- Task: keep a hip servo's case from turning while its output turns the leg. The leg's weight goes elsewhere and must not reach the servo.
- Datum: the output axis, which points down.
- Servo above: case 32 × 32.5 mm, with four M3 threads 5 mm deep at (±10.75, 5 ± 10.75).
- An 18 mm horn on the output starts 0.5 mm below the servo's mounting face and must turn freely.
- Below: four posts on the pelvis at (±21, ±21). Each has a 7.3 mm collar, then a 4.8 mm journal 2.6 mm long, closed by a 5.7 mm screw head.
- The servo must be free to settle on its output by a few tenths in height.
- Torque: 2 N m steady, 3.2 N m peak.
- 20 a year, used indoors.

This part should pass on torque and nothing else, so it floats. It is a flat 54 × 54 mm plate of 2 mm 6061-T6, laser-cut, with the servo and post holes drilled afterwards for position.

On journals 2.6 mm long, a 2 mm plate keeps 0.6 mm of height play. The 5 mm post holes leave 0.2 mm on the 4.8 mm journals, so the servo can centre itself on the output. The screw heads are wider than the holes and keep the plate from lifting off.

At peak, even if only two posts touch, each takes 3.2 / (2 × 0.0297) = 54 N. That is 54 / (4.8 × 2) = 6 MPa on the hole, so nothing thicker is needed.

The middle hole is 19 mm, 0.5 mm clear all round the horn. It leaves 1.1 mm of metal to the two nearest servo holes, the thinnest place. Corners of 10 mm radius follow the post holes and leave 1.8 mm outside them.

The model, in OpenSCAD:

```openscad
// Servo plate.

$fn = 96;

sides = [-1, 1];
sheet = 2;  // the plate's thickness
close_m3 = 3.2;
servo_offset = 5;  // from the output's axis to the middle of the case
servo_holes = 21.5;  // four M3 on a square
horn_hole = 19;
servo_mount = [for (i = sides, j = sides) [i * servo_holes / 2, servo_offset + j * servo_holes / 2]];
servo_plate = [54, 54];
servo_plate_corner = 10;
servo_plate_screws = [for (i = sides, j = sides) [i * 21, j * 21]];
guide_hole = 5;

module rounded_rectangle(size, r) {
    offset(r = r)
        square([size[0] - 2 * r, size[1] - 2 * r], center = true);
}

module holes(places, d) {
    for (p = places)
        translate(p)
            circle(d = d);
}

linear_extrude(height = sheet)
    difference() {
        rounded_rectangle(servo_plate, servo_plate_corner);
        circle(d = horn_hole);
        holes(servo_mount, close_m3);
        holes(servo_plate_screws, guide_hole);
    }
```
